- Links a brake's friction disc to the shaft of a servo motor: the disc must turn with it but slide 0.15 mm along it.
- Datum: a shoulder of the shaft. The hub lies between it and a circlip 10 mm behind.
- Shaft seat 19.97 mm, with a key 4 × 4 × 8 mm, round-ended, standing 1.5 mm proud. Retaining compound bonds the hub on and takes up the play at seat and key; the key carries the torque.
- The disc is a phenolic moulding. Its hole runs from 4.5 to 12 mm behind the shoulder and will be shaped to this hub, 0.06 mm wider on each flank.
- The disc's boss is 40 mm outside and needs some wall.
- Torque up to 3.9 N m, both ways; play at most 0.5°.
- The brake is pushed on by turning it until it engages.
- Dry, warm, some brake dust. 30,000 a year.

Phenolic is soft, so the torque is spread over many teeth. Sixteen of them, from 15 to 17 mm radius, share 3.9 N m / 16 mm = 244 N. Over the length that the disc covers, that is about 2.5 MPa. The same radius turns the clearance of 0.12 mm into 0.43° of play. The keyway is 0.03 mm wider than the key, which at 10 mm radius would add 0.17° and make 0.60°, too much; so the retaining compound must fill the keyway's gap as well as the bore's.

Such a spline costs nothing extra when it is pressed and sintered with the keyway, and only the bore is ground afterwards. The teeth are 3.2 mm wide at the root, with flanks at 12°.

Both ends of the teeth have a 1 mm lead-in, so the disc finds its way on and the hub can be fitted either way round.

The key presses with 390 N on 4 × 1.5 mm of straight flank, 65 MPa, which sintered steel bears. One tooth stands over the keyway, and at least 3 mm of wall remains beside it. At 34 mm over the teeth the hub leaves the disc's boss nearly 3 mm.

CAD program (FreeCAD, mm):

```python
"""Brake hub. Both ends of its teeth have a lead-in, which ends in a land for the punch."""

import FreeCAD as App
import Part
from FreeCAD import Vector
from math import radians, tan

SLIP = 0.03
LEAD_IN = 0.5
KEY_W = 4
KEY_ROOM = 1.8
SPLINES = 16
SPLINE_ROOT_R = 15
SPLINE_TIP_R = 17
SPLINE_W = 3.2
SPLINE_FLANK = 12
SPLINE_LEAD = 1
HUB_BORE = 20
HUB_L = 10


def lean(height, draft):
    return height * tan(radians(draft))


def round_uprights(shape, length, radius):
    """Fillet the edges that run the full length along Z."""
    edges = [e for e in shape.Edges if e.BoundBox.ZLength > length / 2]
    return shape.makeFillet(radius, edges)


def keyed_bore(d, length):
    width = KEY_W + SLIP
    key = Part.makeBox(KEY_W, width, length, Vector(d / 2 + KEY_ROOM - KEY_W, -width / 2, 0))
    return [Part.makeCylinder(d / 2, length), round_uprights(key, length, 0.25)]


def bore_lead_ins(d, length):
    """Both mouths of a sintered bore, at 30 degrees to the face."""
    r, c = d / 2, LEAD_IN
    h = 2 * lean(c, 30)
    return [
        Part.makeCone(r + c, r - c, h),
        Part.makeCone(r - c, r + c, h, Vector(0, 0, length - h)),
    ]


def splined_body(length):
    root, tip = SPLINE_ROOT_R - 1, SPLINE_TIP_R
    half = lambda x: SPLINE_W / 2 - lean(x - SPLINE_ROOT_R, SPLINE_FLANK)
    points = [(root, -half(root)), (tip, -half(tip)), (tip, half(tip)), (root, half(root))]
    outline = Part.makePolygon([Vector(x, y, 0) for x, y in points + points[:1]])
    tooth = Part.Face(outline).extrude(Vector(0, 0, length))
    teeth = [tooth.rotated(Vector(0, 0, 0), Vector(0, 0, 1), i * 360 / SPLINES) for i in range(SPLINES)]
    body = Part.makeCylinder(SPLINE_ROOT_R, length).multiFuse(teeth).removeSplitter()
    return round_uprights(body, length, 0.3)


def spline_lead_ins(length):
    root, land, outside = SPLINE_ROOT_R + 0.3, SPLINE_TIP_R - 0.3, SPLINE_TIP_R + 1
    rings = []
    for z, r1, r2 in ((0, root, land), (length - SPLINE_LEAD, land, root)):
        ring = Part.makeCylinder(outside, SPLINE_LEAD, Vector(0, 0, z))
        ring = ring.cut(Part.makeCone(r1, r2, SPLINE_LEAD, Vector(0, 0, z)))
        # Half a pitch round, so that the seam lies in a gap between teeth
        rings.append(ring.rotated(Vector(0, 0, 0), Vector(0, 0, 1), 180 / SPLINES))
    return rings


part = splined_body(HUB_L)
for tool in keyed_bore(HUB_BORE, HUB_L) + bore_lead_ins(HUB_BORE, HUB_L) + spline_lead_ins(HUB_L):
    part = part.cut(tool)

result = part.removeSplitter()
Part.show(result)
```
